Design the base of the little finger in a robotic hand; it folds toward the thumb on an oblique shaft.
- Datum: the shaft's axis, u along it, v toward the palm, z out of the palm. Shaft 3 mm h6.
- Fold 0 to 45 degrees, with a hard stop just below 0. The palm's wall stands at v = 11.3.
- Side faces of the neighbours at u = 23.95 and 33.75 locate it; the frame also ends at u = 0.
- Finger ball centre at u = 53.9, v = −37.7, z = 0, pointing 35 degrees from u, away from the palm. Its lower flat is at z = −4, with a 2 mm pin down to −6.8; the fork sweeps a 9.7 radius.
- Six conduits cross the axis between u = 5 and 17; the frame holds the shaft from 17.5 to 23.7.
- Two 0.8 mm tendons arrive at u = 28.8 and turn it with 1.0 N m; peak pull 275 N.
- Load 8 N, up to 113 mm from the shaft.
- A lid closes it at z = 4, on five M2 screws and two 2 × 5 dowels; back flush at z = −11.
- Behind the ball, along the finger, it seats a conduit stop (3 × 9.2, 14.1 back, foot at z = −4.1), the steel conduit seat of the knuckle's lower tendon (3 × 3.4, 10.2 back, z = −8.7) and the spread sensor (2.9 × 1.6 × 1, 4.2 back, on a floor at z = −6.3).
- A 7 × 5 × 1 ring magnet reports the angle at u = 33.7.
- 20 a year.

The finger lies beyond one end of the hinge, so its load tips the hinge as well as turning it. A wide stance keeps the forces on the shaft low. A barrel from u = 24 to 33.7 and an ear from 0.3 to 3.3 span 33 mm, and leave the conduits a window between them. The barrel has 0.05 mm play at each side face; the ear has more, so only the barrel locates.

The material is 7075, milled from above, then from the back, then along the shaft, and last along the finger, for the knuckle tendon's 1.6 mm hole and its round mouth in the tongue. The room's corners at the screw bosses and beside the ear are drawn sharp; a 2 mm cutter may leave its 1 mm radius there.

The barrel is also the pulley: a 2.1 mm slot with a floor of 7 mm radius. At its end each tendon turns over a 1.5 mm round into a 1 mm hole and is knotted beyond it. Above z = 4 the pulley goes on in the lid, which has the round and the hole of the tendon that folds the finger; the base has those of the other.

The barrel's upper edge is round, to turn freely. Its lower heel stays square at v = 11 and meets the wall about 1.6 degrees below flat, so the stop costs no extra piece.

In front, a 3.2 mm tongue carries the ball's pin. The floor is 1.8 mm, and the magnet's groove is cut in the barrel's end.

The part in CadQuery (millimetres):

```python
"""Little metacarpal, in the palm's coordinates: its back is at z = 0. The brief's datum, u = v = z = 0, lies at x = 20.7, y = -33, z = 11, with u turned 35 degrees from x toward y."""

import math
import cadquery as cq

FINGER_PITCH = 22
AXIS_Z = 11  # knuckles, palm fold and wrist lie at half the palm's thickness
KNUCKLE_X, KNUCKLE_Y = 86.5, -1.5 * FINGER_PITCH
FOLD_ORIGIN, FOLD_HEADING = (20.7, -33), 35
FOLD_RANGE = (0, 45)
PIN_D = 3
SMALL_PIN_D = 2
RUN = 0.03
LOCATE = 0.01
SCREW_D, SCREW_PITCH = 2, 0.4
MAGNET_D = 7
MAGNET_FLAT = 3.2
MAGNET_T = 1
MAGNET_BOSS_D = 4.8
BOND = 0.05
HALL_L, HALL_W, HALL_T = 2.9, 1.6, 1  # the sensor on its carrier
MAGNET_SUNK = 0.3
CORD_HOLE_D = 1
SEAT_D = 3
SEAT_L = 3.4
GUIDE_R, LINER_WAY_W = 5, 1.6  # the round over which a liner turns, and the width of its way
PALM_T, SPLIT_Z, SKIN = 22, 15, 1.8  # thickness, joint between frame and plates, floor and roof
EDGE_R = 1.5
BOSS_ROOM_R = 2.6
METACARPAL_W, NOSE_X, SOCKET_R = 17, -7.2, 10.6
NOSE_SCREW = (-11.5, 6.7)
NOSE_DOWEL, DOWEL_DEPTH = (-15.3, 6.6), 3.1  # two line a lid's tongue up with the lower one
TONGUE_W, TONGUE_TIP, TONGUE_IN, TONGUE_OUT, TONGUE_ROOT_R = 3.2, 2.4, 4.1, 10.6, 2.5
TONGUE_CORD_Z = 8.7
TONGUE_PIN_DEPTH = 2.75
TONGUE_SLOPE_X = -2
TONGUE_SLOPE = 30
TRUMPET_X, ROOF_FLARE_X, TONGUE_SEAT_X = -1.4, -4, -10.2  # where the tendon's hole begins to open all round, and toward the outside; its conduit's seat
CONDUIT_SLOT_X, CONDUIT_SLOT_W = -16.5, 2.1
STOP_X = -14.1
STOP_T = 3
STOP_W = 9.2
ROOM_W, THROAT_W, THROAT_X = 13.8, 6.8, -17.4  # inside a metacarpal
THROAT_FLARE = [(-10.9, THROAT_W / 2, 2), (-8.3, 6.3), (0, 6.3)]  # the spread tendons slide round it
SPREAD_HALL_X = -4.2
SPREAD_HALL_DEPTH = 2.2
EAVE_V = 9.8
CLAMP_U = (17.5, 23.7)
LITTLE_BARREL_U, LITTLE_EAR_U, LITTLE_EAR_R, LITTLE_WINDOW_R = (24, 33.7), (0.3, 3.3), 3.2, 2.1
RING_BARREL_U = (34, 61)
BARREL_R, FOLD_PULLEY_R, FOLD_SLOT_U, FOLD_SLOT_W, FOLD_SLOT_V = 11, 7, 28.8, 2.1, -10
FOLD_KNOT_V, FOLD_KNOT_D, FOLD_KNOT_L, FOLD_BROW_R, FOLD_SLOT_END_D = -8.4, 2.3, 6.5, 1.5, 2.4
LITTLE_SCREWS = [(60, 1), (60, -1), (45, -1)]  # x, side
FAR = 150


def polar(r, angle):
    return r * math.cos(math.radians(angle)), r * math.sin(math.radians(angle))


def fold(u, v, radius=0):
    """A corner given along (u) and across (v) the palm's hinge."""
    (ux, uy), (vx, vy) = polar(u, FOLD_HEADING), polar(v, FOLD_HEADING + 90)
    return FOLD_ORIGIN[0] + ux + vx, FOLD_ORIGIN[1] + uy + vy, radius


def fold_at_y(y, u=None, v=None, radius=0):
    """Where a line of constant u or v crosses y."""
    cos, sin = polar(1, FOLD_HEADING)
    rise = y - FOLD_ORIGIN[1]
    return fold(u, (rise - u * sin) / cos, radius) if v is None else fold((rise - v * cos) / sin, v, radius)


def outline(plane, points):
    """A closed wire through corners (x, y) or (x, y, radius)."""
    corners, bends = [cq.Vector(p[0], p[1]) for p in points], []
    for k, (point, corner) in enumerate(zip(points, corners)):
        radius = point[2] if len(point) > 2 else 0
        back = (corners[k - 1] - corner).normalized()
        on = (corners[(k + 1) % len(corners)] - corner).normalized()
        half = back.getAngle(on) / 2
        reach = radius / math.tan(half)
        middle = corner + (back + on).normalized() * (radius / math.sin(half) - radius)
        bends.append((radius, corner + back * reach, middle, corner + on * reach))
    plane = plane.moveTo(bends[-1][3].x, bends[-1][3].y)
    for radius, start, middle, stop in bends:
        plane = plane.lineTo(start.x, start.y)
        if radius:
            plane = plane.threePointArc((middle.x, middle.y), (stop.x, stop.y))
    return plane.close()


def both_sides(half):
    """The corners of an outline that is symmetric about its x axis."""
    return [*half, *[(p[0], -p[1], *p[2:]) for p in reversed(half)]]


def level_plane(z):
    return cq.Workplane("XY", origin=(0, 0, z))


def knuckle_plane(z, x=0, name="XY"):
    """A workplane on the metacarpal's middle line, x from its knuckle."""
    return cq.Workplane(name, origin=(KNUCKLE_X + x, KNUCKLE_Y, z))


def fold_plane(u):
    """A workplane across the hinge: its x is v, its y is z."""
    return cq.Workplane(cq.Plane(
        origin=(*fold(u, 0)[:2], AXIS_Z),
        xDir=(*polar(1, FOLD_HEADING + 90), 0),
        normal=(*polar(1, FOLD_HEADING), 0)))


def slot(start, stop, width, z0, z1):
    """A slot between two centres on the metacarpal's middle line."""
    return knuckle_plane(z0, (start + stop) / 2).slot2D(stop - start + width, width).extrude(z1 - z0)


def holes(points, d, depth, z=SPLIT_Z):
    """Round holes, down from z."""
    return level_plane(z).pushPoints(points).circle(d / 2).extrude(-depth)


def nose_pair(at):
    return [(KNUCKLE_X + at[0], KNUCKLE_Y + way * at[1]) for way in (1, -1)]


def magnet_outline(plane, play=0):
    """A circle with a flat."""
    r, flat = (MAGNET_D + play) / 2, MAGNET_FLAT + play / 2
    h = math.sqrt(r**2 - flat**2)
    return plane.moveTo(-flat, -h).threePointArc((r, 0), (-flat, h)).close()


HALF = METACARPAL_W / 2
FOLD_KNOT_AT = fold(FOLD_SLOT_U, FOLD_KNOT_V)[:2]
ROOM_SCREWS = [(x, KNUCKLE_Y + way * NOSE_SCREW[1]) for x, way in LITTLE_SCREWS]
LID_SCREWS = [*nose_pair(NOSE_SCREW), *ROOM_SCREWS]
LITTLE_OUTLINE = [
    fold(LITTLE_EAR_U[0], -EAVE_V),
    fold(LITTLE_BARREL_U[0], -EAVE_V, LITTLE_WINDOW_R),
    fold(LITTLE_BARREL_U[0], BARREL_R),
    fold(LITTLE_BARREL_U[1], BARREL_R),
    fold_at_y(KNUCKLE_Y + HALF, u=LITTLE_BARREL_U[1], radius=4),
    (KNUCKLE_X + NOSE_X, KNUCKLE_Y + HALF),
    (KNUCKLE_X + NOSE_X, KNUCKLE_Y - HALF),
    fold_at_y(KNUCKLE_Y - HALF, u=LITTLE_EAR_U[0]),
]


def little_room():
    front, top, bottom = KNUCKLE_X + THROAT_X, KNUCKLE_Y + ROOM_W / 2, KNUCKLE_Y - ROOM_W / 2
    inside = outline(level_plane(SKIN), [
        fold(LITTLE_EAR_U[1] + 0.4, 1 - EAVE_V),
        fold(21, 1 - EAVE_V),
        fold(21, -11.6, 1.6),
        fold_at_y(top, v=-11.6, radius=3),
        (front, top, 1.6),
        (front, bottom, 1.6),
        fold_at_y(bottom, u=LITTLE_EAR_U[1] + 0.4),
    ]).extrude(SPLIT_Z - SKIN)
    return inside.cut(level_plane(0).pushPoints(ROOM_SCREWS).circle(BOSS_ROOM_R).extrude(PALM_T))


def barrel_top():
    """Rounds the barrel's upper edge about the shaft."""
    return (
        fold_plane(CLAMP_U[1])
        .moveTo(0, BARREL_R)
        .threePointArc(polar(BARREL_R, 45), (BARREL_R, 0))
        .lineTo(2 * BARREL_R, 0)
        .lineTo(2 * BARREL_R, 2 * BARREL_R)
        .lineTo(0, 2 * BARREL_R)
        .close()
        .extrude(RING_BARREL_U[1] + 1 - CLAMP_U[1])
    )


def fold_groove():
    """The fold's pulley, cut in the little metacarpal's barrel. At its end each tendon turns over a brow into a hole of its own width."""
    r, low = FOLD_PULLEY_R, FOLD_PULLEY_R - FOLD_BROW_R
    end, brow, flat = FOLD_SLOT_V + 1, FOLD_KNOT_V + CORD_HOLE_D / 2 + 0.15, r - 0.7
    h = math.sqrt(r**2 - flat**2)
    bend = FOLD_BROW_R * math.sqrt(0.5)
    x, y = polar(r, 60)
    return (
        fold_plane(FOLD_SLOT_U - FOLD_SLOT_W / 2)
        .moveTo(end, -low)
        .lineTo(brow, -low)
        .threePointArc((brow + FOLD_BROW_R - bend, -low - bend), (brow + FOLD_BROW_R, -r))
        .lineTo(0, -r)
        .threePointArc((x, -y), (flat, -h))
        .lineTo(flat, h)
        .threePointArc((x, y), (0, r))
        .lineTo(brow + FOLD_BROW_R, r)
        .threePointArc((brow + FOLD_BROW_R - bend, low + bend), (brow, low))
        .lineTo(end, low)
        .lineTo(end, FAR)
        .lineTo(FAR, FAR)
        .lineTo(FAR, -FAR)
        .lineTo(end, -FAR)
        .close()
        .extrude(FOLD_SLOT_W)
    )


def tongue_blade():
    """The blade below the knuckle ball, with its rounded root."""
    reach = SOCKET_R - TONGUE_ROOT_R + 0.02
    bearing = 180 - math.degrees(math.asin((TONGUE_W / 2 + TONGUE_ROOT_R - 0.01) / reach))
    z0, z1 = AXIS_Z - TONGUE_OUT, AXIS_Z - TONGUE_IN
    root = outline(knuckle_plane(z0), both_sides([(-SOCKET_R - 0.5, TONGUE_W), polar(SOCKET_R + 0.5, bearing), polar(reach, bearing)])).extrude(z1 - z0)
    rounds = knuckle_plane(z0 - 1).pushPoints([polar(reach, bearing), polar(reach, -bearing)]).circle(TONGUE_ROOT_R).extrude(z1 - z0 + 2)
    return root.cut(rounds).union(slot(-SOCKET_R, TONGUE_TIP - TONGUE_W / 2, TONGUE_W, z0, z1))


def trumpet(x, z, d, length):
    """Opens a hole toward +x in a round, over which what runs in it may leave in any direction."""
    centre = d / 2 + GUIDE_R
    dx, dy = polar(GUIDE_R, -70)
    return (
        knuckle_plane(z, x)
        .lineTo(length, 0)
        .lineTo(length, centre - math.sqrt(GUIDE_R**2 - length**2))
        .threePointArc((dx, centre + dy), (0, d / 2))
        .close()
        .revolve(360, (0, 0), (1, 0))
    )


# Folds on a barrel and an ear; the barrel's square heel stops it when it lies flat.
body = outline(level_plane(0), LITTLE_OUTLINE).extrude(SPLIT_Z)
body = body.faces("<Z").edges("<Y").fillet(EDGE_R)
body = body.cut(barrel_top())
ear = (
    fold_plane(LITTLE_EAR_U[0])
    .moveTo(0, LITTLE_EAR_R)
    .lineTo(-EAVE_V - 1, LITTLE_EAR_R)
    .lineTo(-EAVE_V - 1, -LITTLE_EAR_R)
    .lineTo(0, -LITTLE_EAR_R)
    .threePointArc((LITTLE_EAR_R, 0), (0, LITTLE_EAR_R))
    .close()
    .extrude(LITTLE_EAR_U[1] - LITTLE_EAR_U[0])
)
body = body.union(ear).cut(little_room())

# The fold's tendons
body = body.cut(fold_groove())
body = body.cut(holes([fold(FOLD_SLOT_U, FOLD_SLOT_V + 1)[:2]], FOLD_SLOT_END_D, AXIS_Z, AXIS_Z - FOLD_PULLEY_R + FOLD_BROW_R))
body = body.cut(holes([FOLD_KNOT_AT], CORD_HOLE_D, PALM_T, PALM_T))
knot_seat = (  # one tendon's knot bears on its floor, and the other's on the lid
    cq.Workplane("XZ", origin=(*FOLD_KNOT_AT, SPLIT_Z))
    .polyline([(0, 0), (FOLD_KNOT_D / 2, 0), (FOLD_KNOT_D / 2, -FOLD_KNOT_L), (0, -FOLD_KNOT_L - 0.3 * FOLD_KNOT_D)])
    .close()
    .revolve(360, (0, 0), (0, 1))
)
body = body.cut(knot_seat)

# Socket, throat and the conduit stop's seat
ledge = AXIS_Z - TONGUE_IN
body = body.cut(knuckle_plane(0).circle(SOCKET_R).extrude(PALM_T))
body = body.cut(outline(knuckle_plane(ledge), both_sides([(THROAT_X - 2, THROAT_W / 2), *THROAT_FLARE])).extrude(PALM_T - ledge))
stop_room = knuckle_plane(ledge, STOP_X).rect(STOP_T + 0.1, STOP_W + 0.1).extrude(PALM_T - ledge).edges("|Z").fillet(STOP_T / 2)
body = body.cut(stop_room)

# Lower tongue, with its pin hole, its conduit's seat, and the way of the knuckle's tendon, whose mouth is round wherever the liner bears
body = body.union(tongue_blade())
run, drop = polar(2 * TONGUE_W, TONGUE_SLOPE)
slope = (
    knuckle_plane(AXIS_Z - TONGUE_OUT, TONGUE_SLOPE_X, "XZ")
    .polyline([(0, 0), (run, 0), (run, drop)])
    .close()
    .extrude(TONGUE_W, both=True)
)
body = body.cut(slope)
cord_z = AXIS_Z - TONGUE_CORD_Z
body = body.cut(slot(CONDUIT_SLOT_X - 2, TONGUE_SEAT_X, CONDUIT_SLOT_W, -1, cord_z + 1.1))
body = body.cut(holes([(KNUCKLE_X + TONGUE_SEAT_X, KNUCKLE_Y)], SEAT_D + BOND, 2 * SEAT_L, cord_z + SEAT_L / 2))
body = body.cut(knuckle_plane(cord_z, TONGUE_SEAT_X, "YZ").circle(LINER_WAY_W / 2).extrude(TONGUE_TIP - TONGUE_SEAT_X))
body = body.cut(trumpet(TRUMPET_X, cord_z, LINER_WAY_W, TONGUE_TIP - TRUMPET_X + 0.2))
roof = (
    knuckle_plane(0, ROOF_FLARE_X, "XZ")
    .rect(TONGUE_TIP - ROOF_FLARE_X, cord_z - 0.1, centered=False)
    .extrude(LINER_WAY_W / 2 - 0.02, both=True)
    .cut(
        knuckle_plane(cord_z - LINER_WAY_W / 2 - GUIDE_R, ROOF_FLARE_X, "XZ")
        .circle(GUIDE_R - 0.02)
        .extrude(LINER_WAY_W, both=True)
    )
)
body = body.cut(roof)
body = body.cut(holes([(KNUCKLE_X, KNUCKLE_Y)], SMALL_PIN_D + RUN, TONGUE_PIN_DEPTH, ledge))

# The spread sensor's groove
body = body.cut(slot(THROAT_X - 1, SPREAD_HALL_X, HALL_W, ledge - HALL_T, ledge))
body = body.cut(slot(SPREAD_HALL_X - HALL_L, SPREAD_HALL_X + HALL_L / 2, HALL_W, ledge - SPREAD_HALL_DEPTH, ledge))

# Blind threads, with the tap drill three pitches deeper, and dowels
body = body.cut(holes(LID_SCREWS, SCREW_D, 6))
body = body.cut(holes(LID_SCREWS, SCREW_D - SCREW_PITCH, 6 + 3 * SCREW_PITCH))
body = body.cut(holes(nose_pair(NOSE_DOWEL), SMALL_PIN_D + LOCATE, DOWEL_DEPTH))

# The hinge's pin
body = body.cut(fold_plane(0).circle((PIN_D + RUN) / 2).extrude(LITTLE_BARREL_U[1]))

# The magnet's groove with a flat; its boss carries the pin's hole out to the face.
# In the middle of the joint's range its neutral line lies on the sensors' bearing, and its flat away from them.
cos, sin = polar(1, sum(FOLD_RANGE) / 2)
vx, vy = polar(cos, FOLD_HEADING + 90)
magnet_plane = cq.Workplane(cq.Plane(
    origin=(*fold(LITTLE_BARREL_U[1] + MAGNET_SUNK, 0)[:2], AXIS_Z),
    xDir=(vx, vy, sin),
    normal=(*polar(-1, FOLD_HEADING), 0)))
groove = magnet_outline(magnet_plane, BOND).extrude(MAGNET_SUNK + MAGNET_T)
boss = magnet_outline(magnet_plane.workplane(), MAGNET_BOSS_D - MAGNET_D).extrude(MAGNET_SUNK + MAGNET_T, combine=False)
body = body.cut(groove.cut(boss))

result = body
```
